- Holds the top of a tall, slim lift cylinder sideways against the mast.
- Datum: the cylinder's axis, and the lower edge of the steel collar at its mouth.
- The collar is 86 mm in diameter and 55 mm high. The part may be welded only to this collar, never to the honed tube below.
- Above the collar sits a screwed gland, also 86 mm in diameter and 20 mm high. It must turn freely for a seal change.
- The mast's bracket has its inner face 61 mm outboard of the axis. Shims fill what is left.
- Two M10 bolts come through the bracket from outside, 23 mm behind the axis, 31 and 63 mm up. They are 30 mm long, and pass through a 4 mm washer and the bracket's 12 mm.
- Side load: about 0.6 kN, 2 % of the cylinder's push.
- 400 needed a year.

A flat plate touching the collar at its outermost line is the simplest foot for two bolts. It is cut from 15 mm S355 and tapped.

The plate's inner face lies 43 mm from the axis, on the collar, and its outer face at 58. That leaves 3 mm for shims to the bracket. The M10 bolts reach 11 mm into its threads, more than one diameter, so no nuts are needed behind the plate, where a spanner can't reach.

The lower part is 46 mm wide and reaches 10 mm past the axis, so it can be welded along the collar. It starts 7 mm above the collar's lower edge, which keeps the weld off the tube.

The upper bolt sits higher than the collar, beside the gland. There the plate narrows to 26 mm and ends 10 mm behind the axis. The round gland has curved away by 1.2 mm at that point, so it still turns.

The part in FreeCAD (millimetres):

```python
"""Ram lug. Welded to the outer side of the collar, clear of the honed tube and the gland.

Drawn flat, at its place in the truck: x runs forward, y runs up, and z is the thickness.
The cylinder's axis lies at x = 1040, and the collar's lower edge at y = 2925.
"""

import math
import FreeCAD as App
import Part
from FreeCAD import Vector

SIDES = (1, -1)
COLLAR_SOCKET = 25
COLLAR_H = 55
RAM_AT = (324, 1040)
RAM_TOP = 2950
RAM_BOLT_Y = 1017
RAM_BOLT_Z = (2956, 2988)
RAM_LUG_T = 15
RAM_BOLTS = [(RAM_BOLT_Y, z) for z in RAM_BOLT_Z]


def corner(before, at, after, radius):
    """The start, middle and end of the arc that rounds a corner."""
    a, b = (before - at).normalize(), (after - at).normalize()
    half = a.getAngle(b) / 2
    return at + a * (radius / math.tan(half)), at + (a + b).normalize() * (radius * (1 / math.sin(half) - 1)), at + b * (radius / math.tan(half))


def track(points):
    """A closed wire through points (x, y) or (x, y, corner radius)."""
    spots, n = [Vector(p[0], p[1], 0) for p in points], len(points)
    bends = [corner(spots[k - 1], spots[k], spots[(k + 1) % n], p[2]) if len(p) > 2 else (spots[k],) for k, p in enumerate(points)]
    edges = []
    for k, bend in enumerate(bends):
        if len(bend) == 3:
            edges.append(Part.Arc(*bend).toShape())
        edges.append(Part.LineSegment(bend[-1], bends[(k + 1) % n][0]).toShape())
    return Part.Wire(edges)


def outline(points):
    """The face inside a closed track."""
    return Part.Face(track(points))


def holes(shape, points, d):
    """Through holes along z."""
    return shape.cut([Part.makeCylinder(d / 2, RAM_LUG_T + 2, Vector(x, y, -1)) for x, y in points])


(rear, neck), front = (RAM_BOLT_Y + s * 13 for s in SIDES[::-1]), RAM_AT[1] + 10
foot, collar, top = RAM_TOP - COLLAR_SOCKET + 7, RAM_TOP + COLLAR_H - COLLAR_SOCKET, RAM_BOLT_Z[1] + 15
part = outline([(rear, foot, 5), (front, foot), (front, collar - 10), (neck, collar - 3, 5), (neck, top, 8), (rear, top, 8)]).extrude(Vector(0, 0, RAM_LUG_T))
part = holes(part, RAM_BOLTS, 10)

result = part
Part.show(result)
```
